The legs of our toy aircraft end in hard plastic soles that slide on parquet and mark it. Each needs something between it and the floor.

The sole is flat. Its outline is an arc of radius 12.7 mm over 172°, with straight sides that run back to a heel 6 mm wide, 8.5 mm behind the arc's centre. The corners are rounded to 1.5 mm.

With its camera the aircraft weighs 0.79 kg, and it may come down on one foot first, so allow 7.8 N standing on one pad, and more for a moment. Floors are indoor boards, carpet and dry paving. The part must not peel when the foot scrapes sideways. We need 120,000 a year, as cheap as possible.

Grip and a soft touch call for rubber, and a flat piece is the cheapest way to get it. I cut the pad from 1.5 mm strip with a steel-rule die, which needs no mould, and stick it to the sole.

The outline repeats the sole's but lies 0.4 to 0.6 mm inside it: an arc of 12.1 mm radius and a heel 7.9 mm behind its centre. The sole's edge therefore overhangs the rubber, and a pad stuck on slightly askew still doesn't show. The corners are rounded to 1.5 mm, since a sharp corner is where peeling starts.

The area is about 340 mm², so 7.8 N on one foot presses with 7.8 / 340 = 0.02 MPa. That hardly squeezes the rubber.

The part in build123d (millimetres):

```python
"""Foot pad."""

import math
from build123d import *

FOOT_R = 12.7
FOOT_HEEL = 8.5
PAD_T = 1.5


def polar(r, degrees):
    return r * math.cos(math.radians(degrees)), r * math.sin(math.radians(degrees))


def foot_plan(inset=0.0):
    r = FOOT_R - inset
    with BuildSketch() as plan:
        with BuildLine():
            ThreePointArc(polar(r, -86), (r, 0), polar(r, 86))
            Polyline(polar(r, 86), (inset - FOOT_HEEL, 3), (inset - FOOT_HEEL, -3), polar(r, -86))
        make_face()
        fillet(plan.vertices(), 1.5)
    return plan.sketch


with BuildPart() as part:
    extrude(foot_plan(0.6), PAD_T, dir=(0, 0, 1))

result = part.part
```
